An action camera hangs under our quadcopter, and this bracket holds it. Datum: the belly's face, z down, origin midway between four screw bosses.

The bosses are 4.4 mm wide, stand 3.2 mm proud at (±10, ±10), and take 2 x 6 mm tapping screws from below. A 3.6 mm moulding stub, just as long, stands 9 mm ahead of the origin. The belly is flat for 24 mm each way.

The camera case weighs 130 g and is 31 mm deep and 46 mm high. Its two lugs are 3 mm thick, 3.2 mm apart and 15 mm across, on an axis 8.5 mm above the case. An M5 x 20 screw and a dome nut, 8 mm across flats, clamp them. The owner tilts the camera at least 50° each way by hand, and it must stay put. The nut should not get lost when the screw is out. Keep the camera close to the belly, as ground clearance is short. 30,000 a year.

The camera's centre lies about 32 mm below the tilt axis, so at rest the clamp must hold at most 0.13 x 9.81 x 32 = 41 N mm, and in a 10 g landing 410 N mm. Friction between plastic lugs under an M5 screw does that: with 300 N on the lugs, four faces with a friction of 0.2 at a radius of 5 mm hold 4 x 0.2 x 300 x 5 = 1200 N mm.

Three lugs, each 3 mm thick, leave two 3.2 mm slots for the camera's pair. They must bend slightly to clamp, which ABS allows. The piece is injection moulded, with slides for the screw hole and the nut's boss.

The axis sits 13.5 mm below the belly. The plate is 28 mm square with a 30 mm rim at the top. At 60° of tilt the case's upper corner rises to about the height of the plate's underside, but 15 mm from the axis, so it passes outside the plate.

The plate is 5 mm deep and hollow, with a 1.8 mm floor that rests on the four bosses. A pocket clears the moulding stub. The hexagonal socket has crush ribs that leave 7.7 mm for the 8 mm nut. An M5 dome nut may measure as little as 7.78 mm across flats: between ribs 7.9 mm apart it would be 0.12 mm loose and could drop out without the screw. At 7.7 mm the smallest nut is still pressed by 0.08 mm. A full 8 mm nut crushes each rib by 0.15 mm, of the 0.25 mm that it stands out from the socket's wall.

The model, in CadQuery:

```python
"""Camera fork."""

import math
import cadquery as cq

WALL = 1.4
CLEAR_D = 2.3
BAY_BOTTOM = -33
GATE_Y, GATE_D = 5, 3.6  # the belly's moulding stub, FORK_Y - GATE_Y = 9 ahead of the fork's middle
NUT_CRUSH = 0.3  # an M5 dome nut may be 0.22 under its 8 mm across flats
CRUSH_RIBS = 6
CRUSH_RIB_D = 1.2
LAND = 2.8
FORK_Y, FORK_PLATE, FORK_PLATE_H, FORK_RIM = 14, 28, 5, 1.2
FORK_SCREW, FORK_FLOOR = 10, 1.8
PIVOT_Z, LUG_T, LUG_SLOT, LUG_D, FORK_BOSS, FORK_HOLE_D = -46.5, 3, 3.2, 15, 4, 5.3
LUG_X, FORK_HALF, DOME_NUT_FLATS = (LUG_T + LUG_SLOT) / 2, 1.5 * LUG_T + LUG_SLOT, 8


def lean(height, angle):
    return abs(height) * math.tan(math.radians(angle))


def block(length, width, z0, z1, draft=1.0, r=0.0):
    """A rib, pad or window, length x width at z0, that narrows toward z1."""

    def section(less):
        sketch = cq.Sketch().rect(length - 2 * less, width - 2 * less)
        return sketch.vertices().fillet(r - less) if r else sketch

    end = section(lean(z1 - z0, draft)).moved(cq.Location(cq.Vector(0, 0, z1 - z0)))
    return cq.Workplane("XY", origin=(0, 0, z0)).placeSketch(section(0), end).loft(ruled=True)


def hexagon(plane, flats, height, draft=0.5):
    """A hexagonal peg or socket, flats across at the plane, that narrows away from it."""
    across_corners = 1 / math.cos(math.radians(30))
    return (
        cq.Workplane(plane)
        .polygon(6, flats * across_corners)
        .workplane(offset=height)
        .polygon(6, (flats - 2 * lean(height, draft)) * across_corners)
        .loft(ruled=True)
    )


def crush_ribs(plane, d):
    """Ribs round a seat that leave d between them, each with a lead-in toward the mouth."""
    radius = (d + CRUSH_RIB_D) / 2
    ribs = cq.Workplane(plane).polarArray(radius, 30, 360, CRUSH_RIBS).circle(CRUSH_RIB_D / 2).extrude(LAND)
    lead_ins = (
        cq.Workplane(plane)
        .workplane(offset=LAND)
        .polarArray(radius, 30, 360, CRUSH_RIBS)
        .circle(CRUSH_RIB_D / 2)
        .extrude(0.9, taper=20)
    )
    return ribs.union(lead_ins)


def make_camera_fork():
    """About the tilt axis, with z up and the nose toward -y; the belly's face is at z = 13.5."""
    top = BAY_BOTTOM - PIVOT_Z
    under = top - FORK_PLATE_H

    plate = block(FORK_PLATE, FORK_PLATE, top, under, 3, 2)
    rim = block(FORK_PLATE + 2, FORK_PLATE + 2, top, top - FORK_RIM, 3, 3)
    pocket = block(FORK_PLATE - 2 * WALL, FORK_PLATE - 2 * WALL, top, under + FORK_FLOOR, 3, 1)
    screws = (
        cq.Workplane("XY", origin=(0, 0, under))
        .rarray(2 * FORK_SCREW, 2 * FORK_SCREW, 2, 2)
        .circle(CLEAR_D / 2)
        .extrude(FORK_PLATE_H)
    )
    # clears the belly's moulding stub
    gate = (
        cq.Workplane("XY", origin=(0, GATE_Y - FORK_Y, under + FORK_FLOOR - 0.5))
        .circle((GATE_D + 1) / 2)
        .extrude(FORK_PLATE_H - FORK_FLOOR + 0.5)
    )
    fork = plate.union(rim).cut(pocket).cut(screws).cut(gate)

    lug = (
        cq.Workplane("YZ")
        .moveTo(-LUG_D / 2 - 0.5, under)
        .lineTo(LUG_D / 2 + 0.5, under)
        .lineTo(LUG_D / 2, 0)
        .threePointArc((0, -LUG_D / 2), (-LUG_D / 2, 0))
        .close()
        .extrude(FORK_HALF, both=True)
    )
    slot = block(LUG_SLOT, 2 * LUG_D, under, -LUG_D, -0.5)
    fork = fork.union(lug).cut(slot.translate((LUG_X, 0, 0))).cut(slot.translate((-LUG_X, 0, 0)))

    seat = cq.Plane(origin=(-FORK_HALF, 0, 0), xDir=(0, 1, 0), normal=(-1, 0, 0))
    boss = cq.Workplane(seat).circle((LUG_D - 2) / 2).extrude(FORK_BOSS, taper=5)
    pivot = cq.Workplane("YZ").circle(FORK_HOLE_D / 2).extrude(FORK_HALF, both=True)
    return (
        fork.union(boss)
        .cut(pivot)
        .cut(hexagon(seat, DOME_NUT_FLATS + 0.2, FORK_BOSS, -0.5))
        .union(crush_ribs(seat, DOME_NUT_FLATS - NUT_CRUSH))  # they keep even the smallest M5 dome nut when the screw is out
    )


result = make_camera_fork()
```
